This foot carries the first joint of an 80 kg handling arm and lets its cables in; 40 are needed a year, for a dusty welding shop. Measured from the foot's centre, z up, it stands on a 660 mm faced spot with eight M20 screws and two 12 mm pins at ±90°, all on a 556 circle; a reducer (336 pilot, 390 flange, sixteen M12 on 364) sits at z = 187, and a link turns above z = 223. A floor cover surrounds it from z = 178 with a 486 hole and a slot 66 wide out to x = −309, where an M24 stop buffer stands at x = −274, z = 220 and takes 28 kN sideways. A 150 × 140 connector plate (M5 at ±66, ±61) stands at x = −314, z = 88, a 34 mm bundle enters through a 40 mm bush hole at −45°, z = 76, and the joint tilts the foot with 13,300 N m.

Tilting governs. On the 556 circle it pulls the foot screws with up to 4×13,300/(8×0.556) = 12 kN, which M20 carries easily, so stiffness sets the shape. I choose a ductile iron sand casting: a ring with walls about 23 mm thick on a 620 mm foot, hollow for the cables. Sixteen ribs run up the outside, and each foot screw stands between two of them.

The wall thickens inward under the reducer to give its M12 screws depth. The buffer's post grows from the ring and leans on two ribs, because its load comes sideways. A drafted box reaches out to the connector plate, and its core also forms the cable window.

The casting is milled from below and above. Side holes are drilled in a jig. A notch in one rib takes a 6 mm gauge plate for zeroing.

The part in CadQuery (millimetres):

```python
"""H base."""

from math import cos, radians, sin, tan
import cadquery as cq

DRAFT, STOCK, LEAD_IN = 1.5, 2.5, 0.5  # castings' draft and machining stock; chamfer at each seat
PITCH = {5: 0.8, 12: 1.75, 24: 3}
TAP_DRILL = {5: 4.2, 12: 10.2, 24: 21}
CLEARANCE = {20: 22}
COUNTERBORE = {20: 36}
DOWELS = {12: 30}  # length by diameter; half of it is pressed in


def polar(r, angle):
    return r * cos(radians(angle)), r * sin(radians(angle))


def turn(corners):
    """Revolves a profile of (radius, z) or (radius, z, fillet) about z."""
    profile = cq.Sketch().polygon([c[:2] for c in corners + corners[:1]])
    for x, z, r in [c for c in corners if len(c) > 2]:
        profile = profile.reset().vertices(cq.selectors.NearestToPointSelector((x, z, 0))).fillet(r)
    return cq.Workplane("XZ").placeSketch(profile.reset()).revolve()


def blind_hole(d, depth, drill, deep):
    """A finished hole and the drill that goes before it, down from the origin."""
    return (
        cq.Workplane("XZ")
        .polyline([(0, -deep - drill / 2 * tan(radians(20))), (drill / 2, -deep), (drill / 2, -depth), (d / 2, -depth), (d / 2, 0), (0, 0)])
        .close()
        .revolve()
        .val()
    )


def reamed(d, depth):
    return blind_hole(d, depth, d - 0.2, depth + 1)


def tapped(size, depth):
    return blind_hole(size, depth, TAP_DRILL[size], depth + 2 * PITCH[size])


H1_OUTER, H1_PILOT, H1_CASE_RING = 390, 336, 364  # the H1 reducer
PLUG_WINDOW = (116, 104)
PLATE_T = 4
SERVICE_BUSH = 40  # the hole in a cast wall, which the plugs pass one by one

H_BASE_R, H_BASE_FOOT, H_RING_R, H_RING_TOP, H_RIBS = 310, 30, 212, 220, 16
H1_Z, H_PLUG_X, H_PLUG_Z, H_PLUG_BOX = 187, -314, 88, (82, 166)
H_FOOT_CIRCLE, H_FOOT_GRIP = 556, 27
H1_STOP_R = 274
H1_ZERO = 360 * 12.5 / H_RIBS

# The casting's skin
base = turn([(0, -STOCK), (H_BASE_R, -STOCK), (H_BASE_R - 1, H_BASE_FOOT, 4), (H_RING_R + 5, H_BASE_FOOT, 10), (H_RING_R, H_RING_TOP + STOCK), (0, H_RING_TOP + STOCK)])

rib = (
    cq.Workplane("XY", origin=(220.5, 0, 20))
    .placeSketch(cq.Sketch().rect(41, 34).vertices().fillet(11))
    .extrude(H_RING_TOP - 24, taper=DRAFT)
    .faces(">Z").edges().fillet(4)
)
for k in range(H_RIBS):
    base = base.union(rib.rotate((0, 0, 0), (0, 0, 1), 360 * (k + 0.5) / H_RIBS))

# The box behind the plug plate, upright at the plate's seat
half, high = H_PLUG_BOX
plug_box = (
    cq.Workplane("XY", origin=(H_PLUG_X + 42, 0, -STOCK))
    .rect(184, 2 * half)
    .extrude(high, taper=DRAFT)
    .intersect(cq.Workplane("XY").box(300, 400, 400).translate((H_PLUG_X + 150, 0, 0)))
)
base = base.union(plug_box)

# post of the J1 stop
post = (
    cq.Workplane("XY", origin=(-(H1_STOP_R + 231) / 2, 0, 150))
    .placeSketch(cq.Sketch().rect(H1_STOP_R - 169, 58).vertices().fillet(20))
    .extrude(H_RING_TOP + STOCK - 150, taper=DRAFT)
)
# it leans on two ribs
web = cq.Workplane("XY", origin=(-217, 0, 150)).rect(34, 88).extrude(H_RING_TOP - 156, taper=DRAFT)
base = base.union(post).union(web)

# The core, and the cored window behind the plug plate
core = turn([(0, -40), (190, -40), (194, -STOCK), (191, 128, 15), (172, 150, 6), (172, 168), (165, 175), (165, 190), (195, 190), (195, 226), (0, 226)])
window = (
    cq.Workplane("XY")
    .box(165, *PLUG_WINDOW)
    .edges("|X").fillet(8)
    .translate((H_PLUG_X + 62.5, 0, H_PLUG_Z))
)
base = base.cut(core).cut(window)

# Faces of the foot, ring and stop
base = base.intersect(cq.Workplane("XY").circle(H_BASE_R + 30).extrude(H_RING_TOP))

# Bore and seat of the reducer, with a lead-in
bore_r, seat_r = H1_OUTER / 2 + 3, H1_PILOT / 2
base = base.cut(turn([
    (0, H1_Z - 20), (seat_r, H1_Z - 20), (seat_r, H1_Z - LEAD_IN), (seat_r + LEAD_IN, H1_Z),
    (bore_r, H1_Z), (bore_r, H_RING_TOP + 10), (0, H_RING_TOP + 10)]))

# At the axis's zero a 6 mm gauge plate drops into the notches of both links, and the encoder is set by it.
notch = (
    cq.Workplane("XY")
    .box(20, 6, 8 + STOCK, centered=(True, True, False))
    .edges("|Z").fillet(2.6)
    .translate((240, 0, H_RING_TOP - 12))
    .rotate((0, 0, 0), (0, 0, 1), H1_ZERO)
)
base = base.cut(notch)

# Foot bolts, under spot faces
base = (
    base.copyWorkplane(cq.Workplane("XY", origin=(0, 0, H_FOOT_GRIP + 6)))
    .polarArray(H_FOOT_CIRCLE / 2, 22.5, 360, 8)
    .cboreHole(CLEARANCE[20], COUNTERBORE[20], 6)
)

# Foot dowels. The second has play for the tolerance of their distance.
for y, d in ((H_FOOT_CIRCLE / 2, 12), (-H_FOOT_CIRCLE / 2, 12.1)):
    dowel_hole = reamed(d, DOWELS[12] / 2 + 1)
    base = (
        base.copyWorkplane(cq.Workplane(cq.Plane((0, y, 0), (1, 0, 0), (0, 0, -1))))
        .pushPoints([(0, 0)])
        .cutEach(lambda loc: dowel_hole.moved(loc), True)
    )

# Threads for the reducer's case
case_thread = tapped(12, 45 - 26 + 2 * PITCH[12])
base = (
    base.copyWorkplane(cq.Workplane("XY", origin=(0, 0, H1_Z)))
    .polarArray(H1_CASE_RING / 2, 11.25, 360, 16)
    .cutEach(lambda loc: case_thread.moved(loc), True)
)

# Thread for the buffer of the J1 stop
buffer_thread = tapped(24, 26 + 2 * PITCH[24])
base = (
    base.copyWorkplane(cq.Workplane("XY", origin=(0, 0, H_RING_TOP)))
    .pushPoints([(-H1_STOP_R, 0)])
    .cutEach(lambda loc: buffer_thread.moved(loc), True)
)

# Threads for the plug plate
plate_thread = tapped(5, 12 - PLATE_T + 2 * PITCH[5])
base = (
    base.copyWorkplane(cq.Workplane(cq.Plane((H_PLUG_X, 0, H_PLUG_Z), (0, -1, 0), (-1, 0, 0))))
    .rarray(132, 122, 2, 2)
    .cutEach(lambda loc: plate_thread.moved(loc), True)
)

# Service port
base = (
    base.copyWorkplane(cq.Workplane(cq.Plane((*polar(H_RING_R + 4.5, -45), 76), (0, 0, 1), (*polar(1, -45), 0))))
    .pushPoints([(0, 0)])
    .hole(SERVICE_BUSH, 30)
)

result = base
```
